- Spins three small mower blades at 2,900 rpm, in a circle of 180 mm.
- Datum: its underside, on the axis.
- Above it sits an aluminium hub, 48 mm across, with M4 threads on a 36 mm circle at 60°, 180° and 300°. The hub must centre it.
- The blades are 36 x 18 x 0.6 mm and weigh 2.4 g. They swing freely below, on M4 shoulder screws 64 mm from the axis, every 120° from 60°.
- Each pulls outward with 16 N, and jerks when it meets a stone.
- Blades are changed several times in the product's life, so their threads must last.
- The roof above comes down to 9.7 mm over the datum at the highest setting.
- It should be light, to stop quickly. Wet grass, grit. 30,000 a year.

Low inertia and tough edges point to a plastic disc. PA6-GF30, moulded 3 mm thick and 140 mm across, weighs about 65 g.

Plastic threads would not survive repeated blade changes, so each pivot has a boss, 11 mm across and 5.1 mm high, with a 5.6 mm hole for a flanged brass insert. The boss is 0.1 mm shorter than the insert's body. The blade screw therefore clamps on brass and stays tight when the plastic creeps.

Outside the hole 3.2 mm of plastic remains. The blade's 16 N shears it at 16 / (2 × 3.2 × 3) = 0.8 MPa, which leaves a wide reserve for stones.

A ring of 48.2 mm bore on top centres the disc on its hub. Six ribs, 2 mm high, run from there toward the edge and stiffen it. With the inserts' flanges the top is at 5.9 mm, 3.8 mm under the roof. The underside has a low ring and a hexagon, each 1 mm proud.

CAD program (build123d, mm):

```python
"""Blade disc."""

import math
from build123d import *

DRAFT, RIB_DRAFT = 1.0, 0.6
M4_CLEAR_D = 4.4
DISC_D = 140
DISC_T = 3
HUB_PCD = 36
DISC_DIMPLES = (41, 60)
INSERT_HOLE_D = 5.6
INSERT_H = 5.2
INSERT_PROUD = 0.1
BLADE_PIVOT_R = 64
HUB_D = 48


def rectangle(x0, x1, y0, y1, r=0):
    return [(x0, y0, r), (x1, y0, r), (x1, y1, r), (x0, y1, r)]


def polar(r, degrees, centre=(0, 0)):
    return centre[0] + r * math.cos(math.radians(degrees)), centre[1] + r * math.sin(math.radians(degrees))


def moved_in(corners, inset):
    """Corners (x, y, radius), anticlockwise, of the outline that lies inset further in."""
    corners = [(*c, 0)[:3] for c in corners]
    if sum(a[0] * b[1] - a[1] * b[0] for a, b in zip(corners, corners[1:] + corners[:1])) < 0:
        corners = corners[::-1]
    points, out = [Vector(x, y) for x, y, _ in corners], []
    for k, (p, (_, _, r)) in enumerate(zip(points, corners)):
        a, b = (p - points[k - 1]).normalized(), (points[(k + 1) % len(points)] - p).normalized()
        p = p + Vector(-a.Y - b.Y, a.X + b.X) * (inset / (1 + a.dot(b)))
        out.append((p.X, p.Y, max(r - inset * math.copysign(1, a.cross(b).Z), 0) if r else 0))
    return out


def outline(corners, inset=0.0):
    """The face inside rounded corners."""
    corners = moved_in(corners, inset)
    points, bends, edges = [Vector(x, y) for x, y, _ in corners], [], []
    for k, (p, (_, _, r)) in enumerate(zip(points, corners)):
        a, b = (p - points[k - 1]).normalized(), (points[(k + 1) % len(points)] - p).normalized()
        half_turn = math.radians(a.get_angle(b)) / 2
        run = r * math.tan(half_turn)
        bends.append((p - a * run, p + (b - a).normalized() * (r / math.cos(half_turn) - r), p + b * run) if run else (p, p, p))
    for (a, mid, b), following in zip(bends, bends[1:] + bends[:1]):
        if a != b:
            edges.append(Edge.make_three_point_arc(a, mid, b))
        edges.append(Edge.make_line(b, following[0]))
    return Face(Wire(edges))


def lean(height, draft=DRAFT):
    return abs(height) * math.tan(math.radians(draft))


def turned(corners, centre=(0, 0), inset=0.0):
    """A half section (r, z, radius) turned about an upright axis."""
    return Solid.revolve(Plane.XZ * outline(corners, inset), 360, Axis.Z).moved(Location((*centre, 0)))


def pins(places, d, z0, z1, draft=RIB_DRAFT):
    """Round bosses or holes, d across at z0 and narrowing toward z1."""
    planes = [Plane((p[0], p[1], z0), z_dir=(0, 0, z1 - z0)) for p in places]
    if not draft:
        return [Solid.make_cylinder(d / 2, abs(z1 - z0), plane) for plane in planes]
    return [Solid.make_cone(d / 2, d / 2 - lean(z1 - z0, draft), abs(z1 - z0), plane) for plane in planes]


def block(x0, x1, y0, y1, z0, z1):
    return Solid.make_box(x1 - x0, y1 - y0, z1 - z0, Plane((x0, y0, z0)))


def round_z(shapes, count, start=0.0):
    return [s.rotate(Axis.Z, start + k * 360 / count) for s in shapes for k in range(count)]


def bolt_circle(d, count, start=0.0):
    return [polar(d / 2, start + k * 360 / count) for k in range(count)]


def bores(places, d, z0, z1):
    return pins(places, d, z0, z1, 0)


BLADE_ANGLES = (180, 300, 60)

pivots, boss, seat = [polar(BLADE_PIVOT_R, a) for a in BLADE_ANGLES], INSERT_H - INSERT_PROUD, HUB_D / 2 + 0.1
dimples = [polar(DISC_DIMPLES[k % 2], 30 + 60 * k) for k in range(6)]
with BuildPart() as disc:
    add([*pins([(0, 0)], DISC_D, 0, DISC_T, DRAFT), *pins(pivots, INSERT_HOLE_D + 5.4, DISC_T, boss)])
    add([turned(rectangle(seat, seat + 2, DISC_T, DISC_T + 2)), *round_z([block(seat + 1, DISC_D / 2 - 8, -1, 1, DISC_T, DISC_T + 2)], 6, 30)])  # the ring centres it on the hub
    add(turned([(30, 0), (30, -1), (31, -1), (37, 0)]))
    with BuildSketch():
        RegularPolygon(29, 6)
        RegularPolygon(27, 6, mode=Mode.SUBTRACT)
    extrude(amount=-1)
    add([*bores(bolt_circle(HUB_PCD, 3, 60), M4_CLEAR_D, 0, DISC_T), *bores(pivots, INSERT_HOLE_D, 0, boss), *bores(dimples, 3, 0, 0.6)], mode=Mode.SUBTRACT)

result = disc.part
```
